A 230 V heating foil on a disc 120 mm across, at up to 500 °C, needs electrical insulation on its underside, where a fibre pad presses it up. From the centre, 4 mm studs pass at the centre and at radius 52 (45°, 135°, 225°, 315°), and 9 mm washers at radius 52 (30°, 150°, 270°). Two sensors with heads 6.4 mm across corners pass at (44, ±5). The foil has 11 mm weld pads at (-44, ±7.5), each with a terminal foot 4.8 x 5.25 mm and 0.5 mm thick on its underside. A ceramic bush presses on both feet and on this part. The foil's track keeps 3 mm from openings. 10,000 a year.

Mica insulates at 500 °C and is thin, and a steel-rule die cuts it cheaply as a flat disc.

The thickness is 0.5 mm, the same as the terminals' feet. The feet then lie flush with its lower face, and the ceramic bush bears on feet and mica together.

Two 9 mm holes let the feet reach the foil. They are 2 mm smaller than the weld pads, so the mica still covers each pad's edge by 1 mm. The stud holes are 5 mm and the washer holes 10 mm, each with 0.5 mm of play all round. A single 9 mm slot serves both sensors. The webs are 3 mm or more, because mica splits at narrow ones.

CAD program (FreeCAD, mm):

```python
"""Lower mica."""

import FreeCAD as App
import Part
from FreeCAD import Vector
from math import cos, radians, sin


def polar(r, angle):
    return Vector(r * cos(radians(angle)), r * sin(radians(angle)), 0)


STACK_D = 120
MICA_T = 0.5
WASHER_D = 9
STUD_R = 52
STUD_HOLE = 5
STUDS = [polar(STUD_R, angle) for angle in (30, 150, 270)]  # the 9 mm washers sit here
CLAMPS = [Vector(0, 0, 0)] + [polar(STUD_R, angle) for angle in range(45, 360, 90)]  # the 4 mm studs pass here
FEED_R = 44
FEED_PITCH = 10
FEED_SLOT = 9
SENSORS = [Vector(FEED_R, side * FEED_PITCH / 2, 0) for side in (1, -1)]
BLADE_FOOT = 5
WELD_PAD, WELD_PADS = 11, [Vector(-FEED_R, side * (FEED_PITCH + BLADE_FOOT) / 2, 0) for side in (1, -1)]
STACK_HOLES, SENSOR_SLOT = [(STUD_HOLE, CLAMPS), (WASHER_D + 1, STUDS)], (FEED_SLOT, SENSORS)
LOWER_MICA = MICA_T, [*STACK_HOLES, (WELD_PAD - 2, WELD_PADS)], [SENSOR_SLOT]


def slot_face(width, ends):
    """A round-ended slot between two centres."""
    a, b = ends
    along = (b - a).normalize() * (width / 2)
    side = Vector(-along.y, along.x, 0)
    return Part.Face(Part.Wire([
        Part.Arc(b + side, b + along, b - side).toShape(),
        Part.LineSegment(b - side, a - side).toShape(),
        Part.Arc(a - side, a - along, a + side).toShape(),
        Part.LineSegment(a + side, b + side).toShape(),
    ]))


def layer(thickness, holes, slots):
    """A disc of the heater stack."""
    disc = Part.makeCylinder(STACK_D / 2, thickness)
    cuts = [Part.makeCylinder(d / 2, thickness, place) for d, places in holes for place in places]
    cuts += [slot_face(width, ends).extrude(Vector(0, 0, thickness)) for width, ends in slots]
    return disc.cut(cuts)


result = layer(*LOWER_MICA)
Part.show(result)
```
